Job: the eye at the end of a balancer's pull rod, which turns on a pin in the crank of a robot's lower arm. One per robot, 200 a year.

Datum is the pin's axis. The pin is 40 mm in diameter and carries two sealed needle bearings side by side, each 47 outside and 20 wide. Their thin drawn cups have no shoulder or ring to hold them. The crank's slot is 52 wide, and its floor is 70 from the axis.

The rod comes in square to the pin, at the middle of its length. It has a 40 mm shoulder that must stop 80 from the axis, and beyond it an M24 stud 34 long, relieved for the first 6. The pull is always away from the pin, 3.4 to 8.8 kN, with a rocking motion. Coolant mist reaches it.

The drawn cups hold only by their press fit, so the eye needs a stiff ring and a true bore. The bore is 47 N6, 46.972 to 46.988 mm, which is what drawn cups take in steel; it is drawn at the middle of that, 46.98. A bore of 46.95 would be 0.022 below the least, and could cost the bearings as much of their running clearance. A cup is pressed in from each end, so both ends have a 0.8 mm chamfer as a lead-in; a sharp edge would shave the cup. The ring round it has a 36 mm radius, which leaves 12.5 mm of wall; 8.8 kN over its two sides is under 8 MPa.

It is 46 mm wide. Two bearings of 20 fit with 2 mm at each end and between them, and 3 mm stays free on each side in the slot.

The neck is 44 wide, so there are 10 mm beside the M24 thread, and it ends 80 from the axis as the rod's stop. The hole is drilled 45 deep and tapped 39. Its point stops about 5 mm short of the bearing bore, so no chips get through. Hollows of 16 radius lead the neck into the ring.

C45 flat bar, milled, bored and tapped from the end, suits this flat shape. The outside is painted.

The part in build123d (millimetres):

```python
"""Rod eye."""

import math
from typing import NamedTuple
from build123d import *

LEAD_IN = 0.8
PITCH = {3: 0.5, 4: 0.7, 5: 0.8, 6: 1, 8: 1.25, 10: 1.5, 12: 1.75, 16: 2, 20: 2.5, 24: 3}
DRILL_POINT = 118
ROD_THREAD = 24
EYE_R = 36
EYE_WIDTH = 46
EYE_SHANK = 80
NEEDLE_D = 47
NEEDLE_GRIP = 0.02  # the bore is drawn so much under the cups, in the middle of N6: 46.972 to 46.988


def up(z, x=0, y=0):
    return Plane((x, y, z), (1, 0, 0), (0, 0, 1))


def down(z, x=0, y=0):
    return Plane((x, y, z), (1, 0, 0), (0, 0, -1))


def behind(x, y=0, z=0):
    return Plane((x, y, z), (0, -1, 0), (-1, 0, 0))


def corners(length, width):
    return tuple((u * length / 2, v * width / 2) for u, v in ((1, 1), (-1, 1), (-1, -1), (1, -1)))


CENTRE = ((0, 0),)


class Seat(NamedTuple):
    """A milled floor and all above it to high: round (size is a diameter) or (length, width, corner radius). mouth: the height of a rim with a lead-in."""
    floor: Plane
    size: float | tuple
    high: float
    mouth: float = 0
    spots: tuple = CENTRE


class Holes(NamedTuple):
    """Drilled holes with a full diameter down to depth; with thread, tapped so deep; blind ones end in the drill's point."""
    top: Plane
    spots: tuple
    d: float
    depth: float
    thread: float = 0
    pitch: float = 0
    blind: bool = False
    reamed: bool = False

    @property
    def core(self):
        return round((self.d - self.pitch) * 10 + 0.01) / 10 if self.thread else self.d


def spin(profile, at=Plane.XY):
    """The solid of a profile of (radius, height) points about the plane's normal."""
    return at * Solid.revolve(Face(Wire.make_polygon([(r, 0, z) for r, z in profile])), 360, Axis.Z)


def cutter(feature):
    """What one seat or hole takes away, about its own origin."""
    if isinstance(feature, Holes):
        r, core = feature.d / 2, feature.core / 2
        point = core / math.tan(math.radians(DRILL_POINT / 2)) * feature.blind
        step = [(r, -feature.thread), (core, -feature.thread), (core, -feature.depth)] if 0 < feature.thread < feature.depth else [(r, -feature.depth)]
        return spin([(0, 0), (r, 0), *step, (0, -feature.depth - point)])
    if isinstance(feature.size, tuple):
        return Solid.extrude(outline(rounded_box(*feature.size)), (0, 0, feature.high))
    r, mouth = feature.size / 2, feature.mouth
    rim = [(r, mouth - LEAD_IN), (r + LEAD_IN, mouth), (r + LEAD_IN, feature.high)] if mouth else [(r, feature.high)]
    return spin([(0, 0), (r, 0), *dict.fromkeys(rim), (0, feature.high)])


def machine(features):
    """Cuts the seats, and then the holes, from the part that is being built."""
    for kind in (Seat, Holes):
        cuts = [f[0].location * Pos(u, v) * cutter(f) for f in features if isinstance(f, kind) for u, v in f.spots]
        if cuts:
            add(cuts, mode=Mode.SUBTRACT)


def outline(circles, inset=0):
    """The face wrapped anticlockwise round circles (x, y, radius); a negative radius is a hollow."""
    circles = [(Vector(x, y), r - inset) for x, y, r in circles]
    if len(circles) == 1:
        return Pos(circles[0][0]) * Face(Wire.make_circle(circles[0][1]))
    runs = list(zip(circles, circles[1:] + circles[:1]))
    normals = [math.atan2((b - a).Y, (b - a).X) - math.acos((ra - rb) / (b - a).length) for (a, ra), (b, rb) in runs]
    edges = []
    for k, ((a, ra), (b, rb)) in enumerate(runs):
        on = lambda centre, r, angle: centre + Vector(math.cos(angle), math.sin(angle)) * r
        start, end = normals[k - 1], normals[k]
        sweep = (end - start) % math.tau - math.tau * (ra < 0)
        edges += [Edge.make_three_point_arc(on(a, ra, start), on(a, ra, start + sweep / 2), on(a, ra, end)), Edge.make_line(on(a, ra, end), on(b, rb, end))]
    return Face(Wire(edges))


def rounded_box(length, width, r, x=0, y=0):
    spots = dict.fromkeys(corners(length - 2 * r, width - 2 * r))
    return [(x + u, y + v, r) for u, v in spots]


EYE_NECK = 44
EYE_OUTLINE = [(0, 0, EYE_R), (-math.sqrt((EYE_R + 16) ** 2 - (EYE_NECK / 2 + 16) ** 2) - 0.5, EYE_NECK / 2 + 16, -16), (3 - EYE_SHANK, EYE_NECK / 2 - 3, 3),
               (3 - EYE_SHANK, 3 - EYE_NECK / 2, 3), (-math.sqrt((EYE_R + 16) ** 2 - (EYE_NECK / 2 + 16) ** 2) - 0.5, -EYE_NECK / 2 - 16, -16)]
EYE_CUTS = [*(Seat(way(EYE_WIDTH / 2), NEEDLE_D - NEEDLE_GRIP, EYE_WIDTH / 2, EYE_WIDTH / 2) for way in (up, down)),  # one bore, with a lead-in at each end for its cup
            Holes(behind(-EYE_SHANK, 0, EYE_WIDTH / 2), CENTRE, ROD_THREAD, 45, 39, PITCH[ROD_THREAD], blind=True)]

with BuildPart() as eye:
    extrude(outline(EYE_OUTLINE), EYE_WIDTH, (0, 0, 1))
    machine(EYE_CUTS)

result = eye.part
```
